Two servos, one at the hip and one at the knee 78 mm below it, drive a small robot's thigh through this outer half, each with up to 1 N m. In mm from the hip axis at the leg's middle (x outward, y backward, z up), each horn is a disc 20 across and 2 thick with its inner face at x = 25.7, an 8.8 hub pointing inward and screw holes 7.5 above and below its axis; the servo's fixed collar ends at x = 20, and the boot's wall begins at x = 30. The inner half has its cheek's face at x = −25 and fills y = 0 to 11 from z = −51 to −27, with screws from behind at x = −4 and 14 and tenons 2 x 5 x 12 to interlock; a front cover screws on at x = −20 and 5, five leads pass down at x = −12, and 20 pieces are needed a year, for left and right legs.

Seen from the front, the piece is a T: a cheek on the horns and half of a web that reaches across to the inner half. It is filament-printed in PETG lying on its front, so the layers run along cheek and web and the corner does not depend on the bond between layers.

The cheek starts at x = 21, 1 mm clear of the servo's collar. It is 7 mm thick in the middle and stepped to 4.7 mm at both ends, where the horns lie sunk. Two screws in each horn carry 1 N m / 15 mm = 67 N each at stall.

The web is 11 mm thick and 24 mm high. A tenon at its end enters the inner cheek, and a slot in this cheek takes the other half's tenon, so the two lap screws do not carry the shear alone. Half of a 7.4 mm duct with flared mouths guides the leads.

Both ends are alike, so the same piece turned end for end serves the other leg.

CAD program (CadQuery, mm):

```python
"""Thigh outer."""

import cadquery as cq

PLAY = 0.2  # round a bought part in a printed pocket
LEAD_IN = 0.4
SMALL, LARGE = 2.2, 2.9  # thread-forming screws, ISO 7049
PILOT = {SMALL: 1.75, LARGE: 2.3}
CLEAR = {SMALL: 2.5, LARGE: 3.3}
BIG_HORN_T = 2
BIG_HORN_TOP = 19.2
BIG_HUB_D = 8.8
BIG_HORN_PITCH = 7.5
THIGH_L = 78
LEG_LUGS_X = 8.5
LEG_HORN_X = LEG_LUGS_X + BIG_HORN_TOP - BIG_HORN_T
THIGH_W, OUTER_CHEEK, INNER_CHEEK = 22, (21, 28), (-31, -25)
THIGH_MID, WEB_L = -THIGH_L / 2, 24
TENON = (2, 5, 12)
LAP_SCREWS = (-4, 14)
FRONT_COVER_SCREWS = (-20, 5)
THIGH_DUCT_X, THIGH_DUCT_D, THIGH_DUCT_FLARE = -12, 7.4, 2


def block(x, y, z):
    """A box between the limits x, y and z."""
    middle = tuple(sum(span) / 2 for span in (x, y, z))
    return cq.Workplane("XY", origin=middle).box(*(abs(b - a) for a, b in (x, y, z)))


def both(half, middle=0):
    return middle - half, middle + half


def thigh_half(cheek, web_x, way):
    """A cheek with its half of the web, which lies in front (way = -1) or behind (1) and ends in a tenon. Alike at hip and knee, it serves both legs."""
    deep, thick, long = TENON
    body = (
        cq.Workplane("YZ", origin=(cheek[0], 0, THIGH_MID))
        .slot2D(THIGH_L + THIGH_W, THIGH_W, 90)
        .extrude(cheek[1] - cheek[0])
        .union(block(web_x, (0, way * THIGH_W / 2), both(WEB_L / 2, THIGH_MID)))
        .union(block((web_x[1], web_x[1] + way * deep), (0, way * thick), both(long / 2, THIGH_MID)))
        .cut(block((web_x[0], web_x[0] - way * (deep + PLAY)), (0, -way * (thick + PLAY)), both(long / 2 + PLAY, THIGH_MID)))
    )
    for z, outward in zip(both(WEB_L / 2, THIGH_MID), (-1, 1)):
        end = cq.Plane(origin=(THIGH_DUCT_X, 0, z), xDir=(1, 0, 0), normal=(0, 0, outward))
        body = (
            body.copyWorkplane(cq.Workplane(end))
            .cskHole(THIGH_DUCT_D, THIGH_DUCT_D + 2 * THIGH_DUCT_FLARE, 90, WEB_L)
        )
    return body


horn_face = cq.Workplane("YZ", origin=(LEG_HORN_X, 0, 0))
lap_face = cq.Workplane("ZX", origin=(0, 0, THIGH_MID))
horns = [(0, 0), (0, -THIGH_L)]
hub_d = BIG_HUB_D + 2 * PLAY

half = (
    thigh_half(OUTER_CHEEK, (OUTER_CHEEK[0], INNER_CHEEK[1]), -1)
    # stepped down for the horn
    .copyWorkplane(horn_face)
    .pushPoints(horns)
    .rect(2 * THIGH_W, THIGH_W)
    .cutBlind(OUTER_CHEEK[1] - LEG_HORN_X)
    .copyWorkplane(horn_face)
    .pushPoints(horns)
    .cskHole(hub_d, hub_d + 2 * LEAD_IN, 90, 6)
    .copyWorkplane(horn_face)
    .pushPoints([(0, at) for _, z in horns for at in both(BIG_HORN_PITCH, z)])
    .cskHole(PILOT[SMALL], PILOT[SMALL] + 2 * LEAD_IN, 90, 6)
    .copyWorkplane(lap_face)
    .pushPoints([(0, x) for x in LAP_SCREWS])
    .cskHole(PILOT[LARGE], PILOT[LARGE] + 2 * LEAD_IN, 90, 9.4)
    .copyWorkplane(lap_face)
    .pushPoints([(0, x) for x in FRONT_COVER_SCREWS])
    .hole(CLEAR[SMALL], THIGH_W / 2)
)

result = half
```
